This arm carries a drone's camera yoke from the yaw motor above to the roll motor behind; 200 a year. Datum: where roll and pitch axes cross, in mm.

- Yaw hub: its seat faces down at height 107, on an upright axis 19 behind the datum. It has a slot 27.3 wide, open aft and closed 14.6 ahead of that axis with 3.2 corner radii, and four M2.5 screws on a 22 circle, at 45° to the slot.
- Roll motor: its flange faces aft, 112.5 behind at height 0. It has a 15 mm pilot and four M2.5 threads on a 22 circle.
- Roll stops: the yoke's collar (47 bore, reaching 116 behind) meets the arm's sides, which must be 27 apart there.
- Keep clear: a ball of radius 92 about the datum, and radius 68 about the roll axis as far as 96 behind. More than 60 from the yaw axis, a battery bay hangs overhead at height 103.

Fine cables run from one motor's hollow shaft to the other and must be shielded yet reachable. The arm holds 1.3 kg, with its centre 15 behind the datum, at up to 4 g. Wet weather.

The arm must go round the swinging camera, so it runs aft from the yaw hub, bends down on a 70 mm inside radius, and ends behind the roll motor. At 200 a year I mill it from 6061 plate; both ends, the bend and the cable way come from a few settings.

The section is a 27 × 12 mm box: a channel with 2 mm walls, open on one side, closed by a 1.5 mm screwed lid. Cables lie inside and come out when the lid is off. In the upright part the load gives 51 N × 105 mm = 5.4 N m at 4 g. The channel alone has 445 mm³, so it sees about 12 MPa.

The full 27 mm width, lid included, fits the hub's slot and meets the roll stops. A raised pad reaches forward to the roll motor's flange. Opposite each motor screw is a 5 mm hole for the driver. Small bosses on the outer edge take the lid's M2 screws.

A 3 mm hole down through the cable way's floor, at mid-width and 120 behind the datum, drains the foot. Rain gets in by the driver holes, and the lowest of these start 4.7 mm above that floor, so without the drain water could stand that deep.

The model, in build123d:

```python
"""Yaw arm."""

import math
from build123d import *

CUT = Mode.SUBTRACT
CLEAR = {2: 2.4, 2.5: 2.9, 3: 3.4, 4: 4.5}  # ISO 273 medium clearance holes
PITCH = {2: 0.4, 2.5: 0.45, 3: 0.5, 4: 0.7, 6: 1.0}
CAMERA_Z = 101
CAMERA_AHEAD = 19  # of the yaw axis, so that the camera balances the yoke and the yaw arm
DRIVE_HEIGHT = 16.5
DRIVE_SHAFT_BOLT_R = 11
SHAFT_PILOT = 15
YAW_BASE_Z = 227.5
YAW_ROTOR_Z = YAW_BASE_Z - DRIVE_HEIGHT
NECK_WIDTH, NECK_DEPTH, NECK_WALL, NECK_BEND, NECK_LID = 27, 12, 2, 70, 1.5
LID_SCREW_ANGLES, LID_BOSS = (5, 35, 60), 6.4
BRIDGE_Y = (88, 96)
NECK_Y = BRIDGE_Y[1] + DRIVE_HEIGHT + 1.5
NECK_TOP = YAW_ROTOR_Z - 3 - CAMERA_Z


def polar(r, angles):
    return [(r * math.cos(math.radians(a)), r * math.sin(math.radians(a))) for a in angles]


def square(r):
    """Four places on a circle, between the axes."""
    return polar(r, (45, 135, 225, 315))


SIDE = Plane((0, 0, 0), (1, 0, 0), (0, -1, 0))  # x and z, seen from -y
END = Plane.YZ  # y and z, seen from +x


def shifted(points, dy, dx=0):
    return [(x + dx, y + dy) for x, y in points]


def outline(points, r=0):
    """A polygon, its corners rounded by r."""
    turning = sum(a[0] * b[1] - b[0] * a[1] for a, b in zip(points, [*points[1:], points[0]]))
    with BuildSketch() as sketch:
        Polygon(*(points if turning > 0 else points[::-1]), align=None)
        if r:
            fillet(sketch.vertices(), r)
    return sketch.sketch


def discs(points, d):
    with BuildSketch() as sketch:
        with Locations(*points):
            Circle(d / 2)
    return sketch.sketch


def pad(sketch, start, end, plane=Plane.XY, mode=Mode.ADD):
    """Extrudes the sketch between two heights over the plane."""
    extrude(plane.offset(start) * sketch, abs(end - start), dir=plane.z_dir * math.copysign(1, end - start), mode=mode)


def pocket(sketch, start, end, plane=Plane.XY):
    pad(sketch, start, end, plane, CUT)


def drill(points, d, start, end, plane=Plane.XY):
    pocket(discs(points, d), start, end, plane)


def tap_blind(points, d, face, depth, plane=Plane.XY):
    """A thread of that depth (negative: against the plane's normal), and its pilot two pitches further."""
    drill(points, d, face, face + depth, plane)
    drill(points, d - PITCH[d], face, face + depth + math.copysign(2 * PITCH[d], depth), plane)


NECK_FRONT = -14.4
NECK_BEND_AT = (NECK_Y - NECK_BEND, NECK_TOP - NECK_DEPTH - NECK_BEND)
LID_SCREWS = shifted(polar(NECK_BEND + NECK_DEPTH + 0.5, LID_SCREW_ANGLES), NECK_BEND_AT[1], NECK_BEND_AT[0])


def neck_outline(wall):
    """The yaw arm from the side (y, z from the camera's centre), drawn in by wall; the outside has the bosses of the lid's screws."""
    inner, outer = NECK_BEND + wall, NECK_BEND + NECK_DEPTH - wall
    y, z = NECK_BEND_AT
    front, foot = CAMERA_AHEAD + NECK_FRONT + 0.8 * wall, wall - 17
    with BuildSketch() as sketch:
        with BuildLine():
            CenterArc((y, z), inner, 0, 90)
            CenterArc((y, z), outer, 0, 90)
            Polyline((y, z + inner), (front, z + inner), (front, z + outer), (y, z + outer))
            Polyline((y + inner, z), (y + inner, foot), (y + outer, foot), (y + outer, z))
        make_face()
        if wall:
            fillet(sketch.vertices().filter_by(lambda v: v.X < y - 1 or v.Y < z - 1), 2.6)
        else:
            add(discs(LID_SCREWS, LID_BOSS))
            fillet(sketch.vertices().filter_by(lambda v: abs(math.dist((v.X, v.Y), (y, z)) - outer) < 0.01 and min(math.dist((v.X, v.Y), p) for p in LID_SCREWS) < LID_BOSS / 2 + 0.01), 2.6)
    return sketch.sketch


half, back, front = NECK_WIDTH / 2, NECK_Y + NECK_DEPTH, CAMERA_AHEAD + NECK_FRONT
rotor, yaw_screws = BRIDGE_Y[1] + DRIVE_HEIGHT, shifted(square(DRIVE_SHAFT_BOLT_R), CAMERA_AHEAD)
with BuildPart() as part:
    pad(neck_outline(0), -half, half - NECK_LID, END)
    pad(outline([(rotor, -17), (NECK_Y + 1, -17), (NECK_Y + 1, 21), (rotor, 14)]), -half, half - NECK_LID, END)
    pocket(neck_outline(NECK_WALL), NECK_WALL - half, half, END)  # cable way
    for s in (-1, 1):
        pocket(outline([(s * half, front), (s * (half - 2.2), front), (s * half, front + 2.2)]), NECK_TOP - NECK_DEPTH, NECK_TOP)
    drill(yaw_screws, CLEAR[2.5], NECK_TOP - NECK_WALL, NECK_TOP)
    drill(yaw_screws, 5, NECK_TOP - NECK_DEPTH, NECK_TOP - NECK_DEPTH + NECK_WALL)
    drill([(0, CAMERA_AHEAD)], 9, NECK_TOP - NECK_WALL, NECK_TOP)
    drill(square(DRIVE_SHAFT_BOLT_R), CLEAR[2.5], -NECK_Y - NECK_WALL, -rotor, SIDE)
    drill(square(DRIVE_SHAFT_BOLT_R), 5, -back, NECK_WALL - back, SIDE)
    drill([(0, 0)], SHAFT_PILOT, -NECK_Y - NECK_WALL, -rotor, SIDE)
    drill([(0, NECK_Y + NECK_DEPTH / 2)], 3, -17, NECK_WALL - 16)  # drain
    tap_blind(LID_SCREWS, 2, half - NECK_LID, -4.5, END)

result = part.part
```
